The bending joint of a robot's wrist turns in a single crossed roller bearing, 70 × 90 × 10 mm. Its outer ring sits in an aluminium housing and must be clamped there.

- The outer ring stands 0.1 mm proud of the housing's face.
- That face is flat from the bearing's seat out to 109 mm across, and the metal behind it is almost 15 mm thick.
- A gear 82 mm across turns inside the clamping piece, from 0.5 mm above the bearing upward. Nothing may touch it, or the bearing's inner ring.
- Above the face the housing's bore is 109 mm. A pinion, 14 mm across at its pitch surface, reaches in from one side, 8 mm above the face, with its axis 24 mm from the joint's. It drives the gear's 60 teeth, and its own teeth's tips stand out beyond the 14 mm. A second one passes 13 mm above the face, 16 mm off on the other side.
- Load on the bearing: 450 N along its axis, with a tipping moment of 100 N m, in either direction.
- Oil bath; nothing may work loose.
- Needed: 400 a year.

The space is a narrow band between the gear and the housing wall, so the part is a flat ring, 108 mm outside and 84 mm inside. It clears the gear by 1 mm all round, and laps 3 mm over the bearing's outer ring.

Twelve M4 screws stand on a 98 mm circle. There the 4.5 mm holes clear the bearing's edge by 1.75 mm, and leave 2.75 mm of metal outside. The worst screw sees 4 × 100 / (12 × 0.098) + 450 / 12 = 380 N, about a tenth of what an M4 is tightened to.

The ring is 5 mm thick, which keeps it stiff between screws 26 mm apart and lets the lower pinion pass. It leaves 3 mm under the pitch surface, where the teeth stand out by about 82 / 60 = 1.4 mm, so about 1.6 mm stays free. A 7 mm ring would leave only 1 mm there, and the teeth would strike it by some 0.4 mm. The screws are M4 × 12: they reach 7 mm into the housing, and their heads stand clear beside that pinion. Thread lock keeps them from working loose. Tightening closes the 0.1 mm gap, so the clamping force goes into the bearing and not only into the housing.

C45 steel, turned from tube, wastes little metal for this shape. The holes are then drilled. In oil it needs no coating.

The model, in build123d:

```python
"""Bearing retainer. z runs along the joint's axis: the ring lies on the bearing at z = 77, and the housing's face is at 76.9."""

import math
from collections import namedtuple
from build123d import *

LEAD_IN = 0.5
CLEARANCE = {3: 3.4, 4: 4.5, 5: 5.5, 6: 6.6, 8: 9, 10: 11}
MAIN_BEARING = (67, 77)
RETAINER_CIRCLE = 49
RETAINER = (MAIN_BEARING[1], [(108, 82)], [(84, 82)])  # thin enough to pass under the lower pinion's teeth


def top(z):
    """Sketch plane with the coordinates x, y."""
    return Plane.XY.offset(z)


def side(y):
    """Sketch plane with the coordinates x, z."""
    return Plane.XZ.offset(-y)


def front(x):
    """Sketch plane with the coordinates y, z."""
    return Plane.YZ.offset(x)


def polar(radius, angles, centre=(0, 0)):
    return [(centre[0] + radius * math.cos(math.radians(a)), centre[1] + radius * math.sin(math.radians(a))) for a in angles]


def ring(radius, count, start=0, centre=(0, 0)):
    return polar(radius, [start + 360 * k / count for k in range(count)], centre)


def rounded(corners):
    """The wheels of a polygon with rounded corners."""
    corners = [(*c, 0)[:3] for c in corners]
    if sum(a[0] * b[1] - a[1] * b[0] for a, b in zip(corners, corners[1:] + corners[:1])) < 0:
        corners.reverse()
    wheels = []
    for before, (u, v, r), after in zip(corners[-1:] + corners, corners, corners[1:] + corners[:1]):
        back, on = Vector(before[0] - u, before[1] - v).normalized(), Vector(after[0] - u, after[1] - v).normalized()
        turn = on.cross(back).Z
        centre = Vector(u, v) + (back + on) * (r / abs(turn) if r else 0)
        wheels.append((centre.X, centre.Y, math.copysign(r, turn)))
    return wheels


def inset(wheels, by):
    return [(u, v, r - by) for u, v, r in wheels]


def sketch(plane, wheels):
    """The face inside a belt round the wheels."""
    if len(wheels) == 1:
        u, v, r = wheels[0]
        return plane * Face(Wire.make_circle(r, Plane((u, v, 0))))
    pairs = list(zip(wheels, wheels[1:] + wheels[:1]))
    ways = [math.atan2(b[1] - a[1], b[0] - a[0]) + math.asin((a[2] - b[2]) / math.dist(a[:2], b[:2])) for a, b in pairs]

    def touch(wheel, way):
        return wheel[0] + wheel[2] * math.sin(way), wheel[1] - wheel[2] * math.cos(way)

    edges = []
    for k, (a, b) in enumerate(pairs):
        if a[2]:
            wrap = (ways[k] - ways[k - 1]) % math.copysign(math.tau, a[2])
            edges.append(Edge.make_three_point_arc(touch(a, ways[k - 1]), touch(a, ways[k - 1] + wrap / 2), touch(a, ways[k])))
        edges.append(Edge.make_line(touch(a, ways[k]), touch(b, ways[k])))
    return plane * Face(Wire(edges))


def prism(view, wheels, start, end):
    return Solid.extrude(sketch(view(start), wheels), view(end).origin - view(start).origin)


VIEW = {"X": front, "Y": side, "Z": top}
WAY = {sign + axis: Vector(*[int(sign + "1") * (axis == a) for a in "XYZ"]) for sign in "+-" for axis in "XYZ"}


def seat(way, level, at=(0, 0)):
    """A place on a face that looks the given way; its z stands out of the face."""
    plane = VIEW[way[1]](level)
    return Location(Plane(plane.from_local_coords(tuple(at)), x_dir=plane.x_dir, z_dir=WAY[way]))


def spun(corners, axis="Z", at=(0, 0)):
    """A solid of revolution from the corners (radius, level, rounding) of its half section."""
    return seat("+" + axis, 0, at) * Solid.revolve(sketch(Plane.XZ, rounded(corners)), 360, Axis.Z)


def stepped(start, steps, inward):
    """The points (radius, z) along the steps of a shaft (inward -1) or a bore (+1), with a chamfer on each outer edge."""
    points, radii = [], [d / 2 for d, _ in steps]
    for k, (r, z0, z1) in enumerate(zip(radii, [start] + [z for _, z in steps], [z for _, z in steps])):
        first, last = [min(LEAD_IN, max(0, (radii[n] - r) * inward)) if 0 <= n < len(steps) else LEAD_IN for n in (k - 1, k + 1)]
        points += [(r + inward * first, z0), (r, z0 + first), (r, z1 - last), (r + inward * last, z1)]
    return [p for p, q in zip(points, [(-1, -1)] + points) if math.dist(p, q) > 1e-6]


def half_section(start, outer, inner=()):
    inside = stepped(start, inner, 1) if inner else [(0, start), (0, outer[-1][1])]
    return sketch(Plane.XZ, rounded(stepped(start, outer, -1) + inside[::-1]))


Cut = namedtuple("Cut", "kind way level at d depth rise cored pitch", defaults=(0, 0, 0, 0, 0))


def drilled(way, level, at, d, depth):
    return Cut("drill", way, level, at, d, depth)


def cutters(cut):
    """What a machined feature takes away."""
    r, point = cut.d / 2, math.tan(math.radians(20))
    if cut.kind in ("face", "pocket"):
        return [prism(VIEW[cut.way[1]], cut.at, cut.level, cut.level + int(cut.way[0] + "1") * cut.rise)]
    if cut.kind == "groove":
        outer, inner = [prism(VIEW[cut.way[1]], inset(cut.at, by), cut.level, cut.level - int(cut.way[0] + "1") * cut.depth) for by in (-r, r)]
        return [outer - inner]
    if cut.kind == "slot":  # an arc about the origin, between two places
        first, second = [Vector(p) for p in cut.at]
        with BuildSketch(VIEW[cut.way[1]](cut.level), mode=Mode.PRIVATE) as slot:
            SlotArc(Edge.make_three_point_arc(first, (first + second).normalized() * first.length, second), cut.d)
        return [Solid.extrude(slot.sketch.face(), -WAY[cut.way] * cut.depth)]
    if cut.kind == "spigot":
        corners = [(r, 0), (cut.cored / 2, 0), (cut.cored / 2, cut.rise), (r, cut.rise)]
    elif cut.kind in ("bore", "lead"):
        corners = [(0, 0), (r + LEAD_IN, 0), (r, -LEAD_IN), (r, -cut.depth)]
        corners += [(0, -cut.depth)] if cut.d > 12 else [(r - 0.1, -cut.depth), (r - 0.1, -cut.depth - 0.6), (0, -cut.depth - 0.6 - (r - 0.1) * point)]
    elif cut.kind in ("sink", "back"):
        corners = [(0, -cut.depth), (r, -cut.depth), (r, cut.rise), (0, cut.rise)]
    elif cut.kind == "drill":
        corners = [(0, 1), (r, 1), (r, -cut.depth), (0, -cut.depth - r * point)]
    else:
        core, deep = r - cut.pitch / 2, cut.depth + 2 * cut.pitch
        corners = [(0, 1), (r, 1), (r, -cut.depth), (core, -cut.depth), (core, -deep), (0, -deep - core * point)]
    tool = spun(corners)
    return [seat(cut.way, cut.level, at) * tool for at in cut.at]


def machine(cuts, place=Location()):
    """Cuts the features out of the part that is being built."""
    add([place * tool for cut in cuts for tool in cutters(cut)], mode=Mode.SUBTRACT)


RETAINER_SCREWS = ring(RETAINER_CIRCLE, 12, 15)
RETAINER_CUTS = [drilled("+Z", RETAINER[1][0][1], RETAINER_SCREWS, CLEARANCE[4], 8)]

with BuildPart() as retainer:
    revolve(half_section(*RETAINER), Axis.Z)
    machine(RETAINER_CUTS)

result = retainer.part
```
